Weather cover of a robotic mower; it also carries the bumper. Sizes from the ground under the drive axle's middle (x sideways, y rearward, z up):
- Four rubber mounts, M4 studs upward, at (±128, −256, 153), (±140, 94, 185). They allow 5 of level shift.
- Six bumper posts, screwed from below, ending at (±92, −315, 124), (±178, −228, 146), (±186, −135, 158); 75 N push.
- Two sensing magnets, 6 × 3, undersides at (±90, −278, 118.6); they may sink 2. The chassis nose lies at z 102.
- Axle housings, radius 22, at y 0, z 120; rear switch at (−84, 93, 124).
- Key board at z 187.4, 90 wide from y −22 to 85, then 32 wide to 112. It stays dry under a console standing on z 194, underside 201.5.
- Lid hinges dipping through |x| < 54, y −67 to −33.
- Screws 2.9 from below: six into the console at (±60, −66), (±66, −10), (±82, 85), three into the fixed front of the dome, whose rear is the lid, at (0, −108), (±59.5, −48).
- Two stop-bar stems with 9 mm washers, dipping through z 194 at (±40, 105).
- Under the key board, its plug at (−34, 26) and buzzer at (30, 23).
- Inner cover below, up to z 179.

Sun, rain, 10,000 yearly.

Sun and rain decide the material: ASA, moulded 3.2 thick in one piece, with side walls drafted 1.5°.

Ribbed bosses reach down to the four mounts and take heat-set M4 inserts. Six more bosses meet the bumper's posts, and two hollow ones hold the magnets. Beside these, two crossed-rib legs end 1.5 above the chassis nose. A hand on the shell lands there before the magnets have sunk 2.

The side openings have a radius of 28, so 6 mm remains round the axle housings for a 5 mm shift. A third notch lets a finger reach the switch.

On top, a hollow with its floor at z 194 takes console and lid. The key board lies in a tray whose rim stands 6 above that floor, so water runs round it. The tray's underside, at 181.5, clears the inner cover by 2.5. A 110 × 39 opening passes the hinges and drains the hollow.

CAD program (CadQuery, mm):

```python
"""Shell."""

from math import atan, atan2, cos, degrees, hypot, radians, sin, sqrt, tan
import cadquery as cq

SIDES = (1, -1)  # left, right
WALL = 3.2  # the shell's wall
THIN_WALL = 2.5  # the tray's floor, the ribs of the mounts' bosses, and the console's top
CORNER_R, THIN_CORNER_R, ROOT_R = WALL / 2, THIN_WALL / 2, 1  # inside corners where a wall turns, and where one stands on another
DRAFT = 1
LEAST_DRAFT = 0.6
PLAY = 0.2  # between mouldings
SMALL_PILOT, SMALL_CLEAR, SMALL_BOSS = 2.3, 3.2, 6.5  # for thread-forming screws 2.9
INSERT_D, INSERT_L = 5, 6  # heat-set insert M4
MAGNET_D, MAGNET_H, MAGNET_BOSS = 6, 3, 9.6
GLUE_GAP = 0.06
BOARD_T = 1.6
AXLE_Z = 120  # height of the drive axle
DECK_Z = 102
DECK_R, DECK_Y = 270, -82
BUMPER_POSTS = [(92, -315, 124), (178, -228, 146), (186, -135, 158)]  # x, y and top
GASKET_SQUEEZED = 1.4
SWITCH_AT = (-84, 92.7, 124)
SHELL_HALF, SHELL_NOSE_R, SHELL_CORNER_R, SHELL_TAIL_R = 197, 265, 110, 8
SHELL_TAIL = [(197, 113), (131, 119), (0, 135)]  # corner, end of the ridge, middle
SHELL_FOOT_Z, SHELL_FOOT_RISE = 103.5, 2.2  # lower edge at the nose, and its rise to the rear in degrees
SHELL_DRAFT, SHELL_TOP_HALF, SHOULDER_CROWN, SHELL_EDGE_R = 1.5, 204, 2, 3
SHELL_ROWS = [  # y; bonnet z; foot of the crease x, z; ridge x, z; shoulder z at SHELL_TOP_HALF
    (-360, 127, 72, 120, 74, 121, 68),
    (-320, 150, 81, 142, 85, 144, 97),
    (-280, 168, 89, 162, 99, 166, 123),
    (-240, 182, 96, 177, 112, 182, 145),
    (-200, 192, 102, 187, 122, 193, 160),
    (-160, 199, 106, 194, 129, 199, 169),
    (-120, 203, 110, 198, 133, 203, 174),
    (-80, 205, 113, 201, 135, 205, 177),
    (-40, 206, 116, 203, 136, 206.5, 179),
    (0, 206, 118, 204, 136, 207, 181),
    (40, 206, 120, 204, 135, 207, 182),
    (80, 206, 121, 204, 134, 206, 183),
    (120, 204, 122, 203, 133, 204, 184),
    (160, 202, 123, 201, 132, 202, 184),
]
SCOOP_Z, SCOOP_GAP, SCOOP_BANK = 194, 2, 64  # the hollow that the dome lies in
AXLE_NOTCH_R, SWITCH_NOTCH_R = 28, 22
OPENING_W, OPENING_FRONT, OPENING_REAR = 110, -69, -30  # for the lid's swan necks; rain drains through it
TRAY_OUT, TRAY_WALL, TRAY_FLOOR, TRAY_CORNER_R, TRAY_PLUG_HOLE = 4.6, 2.6, 184, 2, (20, 10)  # a dry tray for the key board
POSTS = [(128, -256, 128), (140, 94, 160)]  # x, y and top of the towers that carry the shell
BUFFER_H = 25
REST_AT, REST_W, REST_T, REST_GAP = (118, -277), 10, 1.3, 1.5  # pressed down, the nose lands on the prow with two legs, before its magnets reach their sensors
DOME_NOSE_R = 82
DOME_NOSE_Y = -48
DOME_SPREAD = 11
DOME_TOP_Z = 224.5
DOME_SCREWS = [(0, -108), (59.5, -48), (-59.5, -48)]  # two stand where the open lid bears
BAR_Y = 105
BAR_STEM_X = 40
BAR_DRAIN_D = 13
CONSOLE_Z = 204
CONSOLE_SCREWS = [(60, -66), (66, -10), (82, 85)]
TRAY_TOP = CONSOLE_Z - THIN_WALL - GASKET_SQUEEZED
BUMP_AT, BUMP_OFFSET = (88, -280, 112), 2  # the magnet hangs askew over its sensor, where the field changes fastest
BUMP_MAGNET = (BUMP_AT[0] + BUMP_OFFSET, BUMP_AT[1] + BUMP_OFFSET, BUMP_AT[2] + BOARD_T + 5)
KEY_OUTLINE = [(16, 112), (16, 85), (45, 85), (45, -22)]
KEY_SOCKETS = {"main": (-34, 26), "keypad": (12, -12)}  # the first hangs under the board
BUZZER_AT, BUZZER_HOLE = (30, 23), 14  # it hangs under the board, and sounds through the tray's floor


def slope(angle):
    return tan(radians(angle))


def polar(r, angle, center=(0, 0)):
    return center[0] + r * cos(radians(angle)), center[1] + r * sin(radians(angle))


def both_sides(points):
    """The points and their images on the other side."""
    return [(side * x, *rest) for x, *rest in points for side in SIDES]


def outline(half):
    """A closed outline from the corners of its left half."""
    return [*half, *((-x, y) for x, y in reversed(half) if x)]


def peg(d, z0, z1, draft=LEAST_DRAFT):
    """A round boss or core pin, d across at z0 and narrowing toward z1."""
    base, axis, length = cq.Vector(0, 0, z0), cq.Vector(0, 0, z1 - z0), abs(z1 - z0)
    if not draft:
        return cq.Solid.makeCylinder(d / 2, length, base, axis)
    return cq.Solid.makeCone(d / 2, d / 2 - length * slope(draft), length, base, axis)


def pilot(d, z0, z1):
    """The drafted hole for a thread-forming screw, with its mouth at z0: d across half-way along the thread."""
    return peg(d + 0.1, z0, z1)


def rib(length, width, z0, z1, draft=LEAST_DRAFT):
    """A rib of this plan at z0, narrowing toward z1."""
    less = 2 * abs(z1 - z0) * slope(draft)
    return (
        cq.Workplane(origin=(0, 0, z0))
        .rect(length, width)
        .workplane(offset=z1 - z0)
        .rect(length - less, width - less)
        .loft(ruled=True)
    )


def crest(body):
    """The edges in which the faces that look up meet the walls below them."""
    walls = body.faces().filter(lambda face: abs(face.normalAt().z) < 0.5).edges().vals()
    tops = body.faces().filter(lambda face: face.normalAt().z > 0.5).edges().vals()
    return [edge for edge in tops if any(edge.isSame(other) for other in walls)]


def shell_plan(inset, narrowed, z):
    """The outline of the shell's walls at z, without the bow of the tail; the draft has narrowed it by so much."""
    nose_r, front_r, rear_r = (r - inset - narrowed for r in (SHELL_NOSE_R, SHELL_CORNER_R, SHELL_TAIL_R))
    half = SHELL_HALF - inset
    (_, corner_y), (ridge_x, ridge_y), _ = SHELL_TAIL
    rise = (ridge_y - corner_y) / (half - ridge_x)
    # Centres of the round corners
    front_x = SHELL_HALF - SHELL_CORNER_R
    front = (front_x, DECK_Y - sqrt((SHELL_NOSE_R - SHELL_CORNER_R) ** 2 - front_x**2))
    rear_x = SHELL_HALF - SHELL_TAIL_R
    rear = (rear_x, corner_y - inset + (half - rear_x) * rise - (SHELL_TAIL_R - inset) * hypot(1, rise))
    start = degrees(atan2(front[1] - DECK_Y, front_x))
    end = 90 - degrees(atan(rise))
    side = [
        polar(front_r, start, front),
        polar(front_r, start / 2, front),
        polar(front_r, 0, front),
        polar(rear_r, 0, rear),
        polar(rear_r, end / 2, rear),
        polar(rear_r, end, rear),
    ]
    other = [(-x, y) for x, y in side]
    return (
        cq.Workplane(origin=(0, 0, z))
        .moveTo(*other[0])
        .threePointArc((0, DECK_Y - nose_r), side[0])
        .threePointArc(side[1], side[2])
        .lineTo(*side[3])
        .threePointArc(side[4], side[5])
        .lineTo(0, side[5][1] + side[5][0] * rise)
        .lineTo(*other[5])
        .threePointArc(other[4], other[3])
        .lineTo(*other[2])
        .threePointArc(other[1], other[0])
        .close()
        .val()
    )


def shell_walls(inset, z0, z1):
    """All that lies within the drafted walls."""
    narrowed = (z1 - z0) * slope(SHELL_DRAFT)
    sides = cq.Solid.makeLoft([shell_plan(inset, 0, z0), shell_plan(inset, narrowed, z1)], True)
    _, (ridge_x, ridge_y), (_, tail_y) = SHELL_TAIL
    bow = tail_y - ridge_y
    bow_r = (ridge_x**2 + bow**2) / (2 * bow)
    cone = cq.Solid.makeCone(
        bow_r, bow_r - narrowed, z1 - z0, cq.Vector(0, tail_y - inset - bow_r, z0), cq.Vector(0, 0, 1)
    )
    middle = cq.Workplane(origin=(0, 0, z0)).box(2 * (ridge_x + 10), 200, z1 - z0, centered=(True, False, False))
    return middle.intersect(cq.Workplane(obj=cone)).union(cq.Workplane(obj=sides))


def shell_top(inset):
    """All that lies under bonnet, creases and shoulders."""
    sections = []
    for k, (y, bonnet, foot_x, foot_z, ridge_x, ridge_z, edge_z) in enumerate(SHELL_ROWS):
        before, after = SHELL_ROWS[max(k - 1, 0)], SHELL_ROWS[min(k + 1, len(SHELL_ROWS) - 1)]
        drop = inset * hypot(1, (after[1] - before[1]) / (after[0] - before[0]), 0.25)
        crown = ((ridge_x + SHELL_TOP_HALF) / 2, (ridge_z + edge_z) / 2 + SHOULDER_CROWN)
        sections.append(
            cq.Workplane("XZ", origin=(0, y, -drop))
            .moveTo(-foot_x, foot_z)
            .threePointArc((0, bonnet), (foot_x, foot_z))
            .lineTo(ridge_x, ridge_z)
            .threePointArc(crown, (SHELL_TOP_HALF, edge_z))
            .lineTo(SHELL_TOP_HALF, 20)
            .lineTo(-SHELL_TOP_HALF, 20)
            .lineTo(-SHELL_TOP_HALF, edge_z)
            .threePointArc((-crown[0], crown[1]), (-ridge_x, ridge_z))
            .close()
            .val()
        )
    return cq.Workplane(obj=cq.Solid.makeLoft(sections))


def dome_plan(inset, z, tail_y=220):
    """A round nose, and two sides that spread toward the rear."""
    r = DOME_NOSE_R - inset
    x, y = polar(r, -DOME_SPREAD, (0, DOME_NOSE_Y))
    tail_x = x + (tail_y - y) * slope(DOME_SPREAD)
    return (
        cq.Workplane(origin=(0, 0, z))
        .moveTo(-x, y)
        .threePointArc((0, DOME_NOSE_Y - r), (x, y))
        .lineTo(tail_x, tail_y)
        .lineTo(-tail_x, tail_y)
        .close()
        .val()
    )


def shell_foot(drop=0):
    """The sloping plane of the shell's lower edge."""
    return cq.Plane(
        origin=(0, DECK_Y - SHELL_NOSE_R, SHELL_FOOT_Z - drop),
        xDir=(1, 0, 0),
        normal=(0, *polar(1, 90 + SHELL_FOOT_RISE)),
    )


def under_foot(drop=0):
    """All that lies below the shell's lower edge."""
    return cq.Workplane(shell_foot(drop)).rect(1200, 1200).extrude(-60)


def shell_body(inset):
    """The shell as a solid; with an inset, the room inside it, which runs on below the lower edge."""
    below, bank = 10, 24
    body = shell_walls(inset - below * slope(SHELL_DRAFT), SHELL_FOOT_Z - below, DOME_TOP_Z).intersect(shell_top(inset))
    if not inset:  # a blend where the top meets the wall
        body = body.newObject(crest(body)).fillet(SHELL_EDGE_R)
    floor = -SCOOP_GAP - inset * slope(45 - SCOOP_BANK / 2)
    mouth = cq.Solid.makeLoft(
        [dome_plan(floor, SCOOP_Z - inset), dome_plan(floor - bank * slope(SCOOP_BANK), SCOOP_Z + bank - inset)], True
    )
    body = body.cut(cq.Workplane(obj=mouth))
    if inset:
        body = body.newObject(crest(body)).fillet(CORNER_R)
    return body.cut(under_foot(inset))


def tray_corners(inset):
    """Of the tray round the key board."""
    out = TRAY_OUT - inset
    return outline([(x + out, y + (out if y > 0 else -out)) for x, y in KEY_OUTLINE])[::-1]


def tray_plan(inset, narrowed, z):
    """The tray's outline at z, where the draft has narrowed it by so much."""

    def hollow(vertex):
        return abs(vertex.X) < 40 and 0 < vertex.Y < 100

    plan = cq.Wire.makePolygon([cq.Vector(x, y, 0) for x, y in tray_corners(inset + narrowed)], close=True)
    plan = plan.fillet2D(TRAY_CORNER_R + narrowed, [v for v in plan.Vertices() if hollow(v)])
    plan = plan.fillet2D(TRAY_CORNER_R - narrowed, [v for v in plan.Vertices() if not hollow(v)])
    return plan.moved(cq.Location(cq.Vector(0, 0, z)))


def tray_block(inset, z0, z1, draft=DRAFT):
    """The tray's outline laid at z0 and drawn to z1, narrowing by the draft."""
    narrowed = abs(z1 - z0) * slope(draft)
    return cq.Workplane(obj=cq.Solid.makeLoft([tray_plan(inset, 0, z0), tray_plan(inset, narrowed, z1)], True))


def notch(workplane, r):
    """A round-topped opening, drawn on the workplane; it is open downward."""
    x, z = polar(r, 10)
    foot_x = x + 60 * slope(10)
    return (
        workplane.moveTo(x, z)
        .threePointArc((0, r), (-x, z))
        .lineTo(-foot_x, z - 60)
        .lineTo(foot_x, z - 60)
        .close()
    )


def magnet_boss(z0, z1):
    """A hollow boss that hangs from z0 to z1, with a magnet's seat in its end."""
    return (
        cq.Workplane(obj=peg(MAGNET_BOSS, z1, z0, -LEAST_DRAFT))
        .cut(cq.Workplane(obj=peg(MAGNET_D + GLUE_GAP, z1, z1 + MAGNET_H, 0)))
        .cut(cq.Workplane(obj=peg(MAGNET_D - 1, z1, z0 - 1)))
    )


def buffer_boss(foot):
    """A ribbed boss for a buffer's insert, hollow up to the shell's wall."""
    return (
        cq.Workplane(obj=peg(2 * INSERT_D + 1, foot, DOME_TOP_Z, -LEAST_DRAFT))
        .union(rib(18, THIN_WALL, DOME_TOP_Z, foot + 1))
        .union(rib(THIN_WALL, 18, DOME_TOP_Z, foot + 1))
        .cut(cq.Workplane(obj=peg(INSERT_D, foot, foot + INSERT_L + 1, 0)))
        .cut(cq.Workplane(obj=peg(INSERT_D - PLAY, foot, DOME_TOP_Z)))
    )


def rest_leg(x, y):
    """Two crossed ribs that hang from the shell's wall, and end just above the prow."""
    return (
        rib(REST_W, REST_T, DECK_Z + REST_GAP, SCOOP_Z, -LEAST_DRAFT)
        .union(rib(REST_T, REST_W, DECK_Z + REST_GAP, SCOOP_Z, -LEAST_DRAFT))
        .translate((x, y, 0))
        .intersect(shell_top(WALL / 2))
    )


def shell_gate():
    """The middle of the pad at the foot of the tail."""
    foot = shell_foot()
    return foot.toWorldCoords((0, SHELL_TAIL[-1][1] - 1 - foot.origin.y, 0))


def tray_body():
    """The key board's tray as a solid, with the round corners in which it meets the scoop's floor from above and below."""
    bottom = TRAY_FLOOR - THIN_WALL
    tray = (
        tray_block(-ROOT_R - 1, SCOOP_Z, SCOOP_Z - WALL, 0)
        .union(tray_block(0, SCOOP_Z, TRAY_TOP))
        .union(tray_block(0, SCOOP_Z - WALL, bottom))
    )
    roots = [edge for face in tray.faces("|Z").vals() for wire in face.innerWires() for edge in wire.Edges()]
    return tray.newObject(roots).fillet(ROOT_R).faces("<Z").edges().fillet(THIN_CORNER_R)


def screw_boss(z0, z1, depth):
    """A boss for a screw 2.9 that hangs from z0 to z1."""
    return cq.Workplane(obj=peg(SMALL_BOSS, z1, z0, -LEAST_DRAFT)).cut(
        cq.Workplane(obj=pilot(SMALL_PILOT, z1, z1 + depth))
    )


# A pad for the gate
pad = cq.Workplane(origin=shell_gate().toTuple()).workplane(offset=-1).rect(12, 3).extrude(3.6).cut(under_foot())

room = shell_body(WALL)
for x, y, top in both_sides(POSTS):
    room = room.cut(buffer_boss(top + BUFFER_H).translate((x, y, 0)))
for x, y, z in both_sides([BUMP_MAGNET]):
    room = room.cut(magnet_boss(SCOOP_Z, z).translate((x, y, 0)))
for x, y, top in both_sides(BUMPER_POSTS):
    room = room.cut(screw_boss(SCOOP_Z, top, SCOOP_Z - top).translate((x, y, 0)))

shell = shell_body(0).union(pad).cut(room)
for x, y in both_sides([REST_AT]):
    shell = shell.union(rest_leg(x, y))

# For the axles, through both side walls, and for a finger to the main switch, through the tail
shell = shell.cut(notch(cq.Workplane("YZ", origin=(-DECK_R, 0, AXLE_Z)), AXLE_NOTCH_R).extrude(2 * DECK_R))
shell = shell.cut(notch(cq.Workplane("XZ", origin=SWITCH_AT), SWITCH_NOTCH_R).extrude(-80))

# The tray's rim stands above the scoop's floor, and bears the console's gasket
shell = shell.union(tray_body())
shell = shell.cut(
    tray_block(TRAY_WALL, TRAY_TOP, TRAY_FLOOR, LEAST_DRAFT).faces("<Z").edges().fillet(THIN_CORNER_R)
)
shell = shell.cut(
    cq.Workplane(origin=(*KEY_SOCKETS["main"], TRAY_FLOOR))
    .rect(*TRAY_PLUG_HOLE)
    .extrude(-THIN_WALL)
    .edges("|Z")
    .fillet(2)
)
shell = shell.cut(cq.Workplane(origin=(*BUZZER_AT, TRAY_FLOOR)).circle(BUZZER_HOLE / 2).extrude(-THIN_WALL))

shell = shell.cut(
    cq.Workplane(origin=(0, (OPENING_FRONT + OPENING_REAR) / 2, SCOOP_Z + 1))
    .rect(OPENING_W, OPENING_REAR - OPENING_FRONT)
    .extrude(-WALL - 2)
    .edges("|Z")
    .fillet(2)
)
shell = shell.cut(
    cq.Workplane(origin=(0, 0, SCOOP_Z + 1))
    .pushPoints(DOME_SCREWS + both_sides(CONSOLE_SCREWS))
    .circle(SMALL_CLEAR / 2)
    .extrude(-WALL - 2)
)
shell = shell.cut(
    cq.Workplane(origin=(0, 0, SCOOP_Z + 1))
    .pushPoints(both_sides([(BAR_STEM_X, BAR_Y)]))
    .circle(BAR_DRAIN_D / 2)
    .extrude(-WALL - 2)
)

result = shell
```
